This wheel turns a steering fin's shaft inside a dry housing. 80 are needed a year. Distances run along the shaft from its inner end.

- Shaft: 10 mm nominal, with a 3 × 3 × 10 mm parallel key centred at 6.5 mm. Opposite the key, at 4.25 mm, is a dimple for an M4 set screw.
- Pinion: module 1, 18 teeth, 20°, on a parallel axis 27 mm away, from 14.5 to 19.5 mm. The fin must turn at half its speed.
- A fixed bearing nose, 18 mm diameter, surrounds the shaft from 12 mm outward. Its bush should lie in the plane of the teeth, so that tooth force does not tilt the shaft.
- Servo ears and screw heads come within 9.5 mm of the shaft axis up to 7.2 mm; the servo case comes within 16.9 mm up to 12.5 mm.
- Torque: 6 N m if the fin jams.

Half speed from 18 teeth means 36, and module 1 then gives the 27 mm centres. In a jam the teeth carry 6 / 0.018 = 333 N. On a 5 mm face that is about 175 MPa at the root, so I use 42CrMo4 and hob it.

The bearing nose sits where a plain wheel would have its hub. The wheel is therefore a cup: its 19 mm recess clears the 18 mm nose by 0.5 mm all round, and its floor at 11.6 mm stays 0.4 mm short of it. The teeth then run round the bush.

The hub goes the other way. At 18 mm diameter it passes the servo's screw heads, and only beyond them, at 8.5 mm, does it grow to 26 mm. Hub and floor together are just long enough for the 10 mm key, whose flanks see about 145 MPa in a jam.

The keyway is broached. An M4 set screw opposite stands in the dimple and keeps the wheel on, but carries no torque. Blackening protects it in the dry housing.

The model, in build123d:

```python
"""Fin gear."""

import math
from build123d import *

SEAT_R = 65
CARTRIDGE_NOSE_D = 18
CARTRIDGE_END = -17
BUSH_FLANGE = 1
FIN_SHAFT_D = 10
FIN_SHAFT_AT = 35
MODULE = 1
GEAR_TEETH = 36
GEAR_W = 5
BACKLASH = 0.08
GEAR_HUB_D, GEAR_HUB_L, GEAR_CUP_D, GEAR_CUP_L = 18, 8.5, 26, 6
KEY_W = 3


def radial(r, z, angles):
    """Places round the axis; their z points outward and their x along the axis."""
    return [Rot(0, 0, a) * Location(Plane((r, 0, z), x_dir=(0, 0, 1), z_dir=(1, 0, 0))) for a in angles]


def up(z):
    return Pos(0, 0, z)


def turned(outline):
    """Half section of a turned outline."""
    with BuildSketch(Plane.XZ) as half:
        Polygon(*[(d / 2, z) for d, z in outline], align=None)
    return Plane.XZ * half.sketch_local


def through(d, depth):
    return [(0, 2), (d, 2), (d, -depth), (0, -depth)]


def holes(outline, places):
    """Cuts one hole at each place of the piece being built."""
    tool = Solid.revolve(turned(outline).face(), 360, Axis.Z)
    add([p * tool for p in places], mode=Mode.SUBTRACT)


SHAFT_SEAT = SEAT_R - FIN_SHAFT_AT
GEAR_TAP = radial(GEAR_HUB_D / 2, GEAR_HUB_L / 2, [180])


def gear_outline(teeth):
    """Involute teeth at 20 degrees, the first on +x."""
    pitch = MODULE * teeth / 2
    base, root, tip = pitch * math.cos(math.radians(20)), pitch - 1.25 * MODULE, pitch + MODULE
    roll = lambda r: math.sqrt((r / base) ** 2 - 1) - math.acos(base / r)
    half = lambda r: (math.pi * MODULE / 2 - BACKLASH) / (2 * pitch) + roll(pitch) - roll(max(r, base))
    at = lambda r, a: (r * math.cos(a), r * math.sin(a))
    step = 2 * math.pi / teeth
    with BuildSketch() as wheel:
        with BuildLine():
            for a in [k * step for k in range(teeth)]:
                for side in (-1, 1):
                    ThreePointArc([at(r, a + side * half(r)) for r in (root, pitch, tip)])
                ThreePointArc(at(tip, a - half(tip)), at(tip, a), at(tip, a + half(tip)))
                ThreePointArc(at(root, a + half(root)), at(root, a + step / 2), at(root, a + step - half(root)))
        make_face()
    return wheel.sketch


GEAR_D, GEAR_RIM = MODULE * (GEAR_TEETH + 2), GEAR_HUB_L + GEAR_CUP_L
GEAR_L, GEAR_KEYWAY = GEAR_RIM + GEAR_W, FIN_SHAFT_D / 2 + 1.4
GEAR_OUT = [(GEAR_HUB_D - 1, 0), (GEAR_HUB_D, 0.5), (GEAR_HUB_D, GEAR_HUB_L), (GEAR_CUP_D, GEAR_HUB_L), (GEAR_CUP_D, GEAR_RIM), (GEAR_D, GEAR_RIM), (GEAR_D, GEAR_L)]
GEAR_CUP_BORE, GEAR_CUP_FLOOR = CARTRIDGE_NOSE_D + 1, SHAFT_SEAT + CARTRIDGE_END - BUSH_FLANGE - 0.4  # the inner bush lies in the plane of the teeth

with BuildPart() as gear:
    revolve(turned([(0, 0), *GEAR_OUT[:5], (0, GEAR_RIM)]), Axis.Z)
    extrude(up(GEAR_RIM) * gear_outline(GEAR_TEETH), GEAR_W, dir=(0, 0, 1))
    holes(through(FIN_SHAFT_D, GEAR_L), [up(GEAR_L)])
    holes(through(GEAR_CUP_BORE, GEAR_L - GEAR_CUP_FLOOR), [up(GEAR_L)])
    Box(GEAR_KEYWAY, KEY_W, GEAR_L, align=(Align.MIN, Align.CENTER, Align.MIN), mode=Mode.SUBTRACT)
    holes(through(4, GEAR_HUB_D / 2), GEAR_TAP)

result = gear.part
```
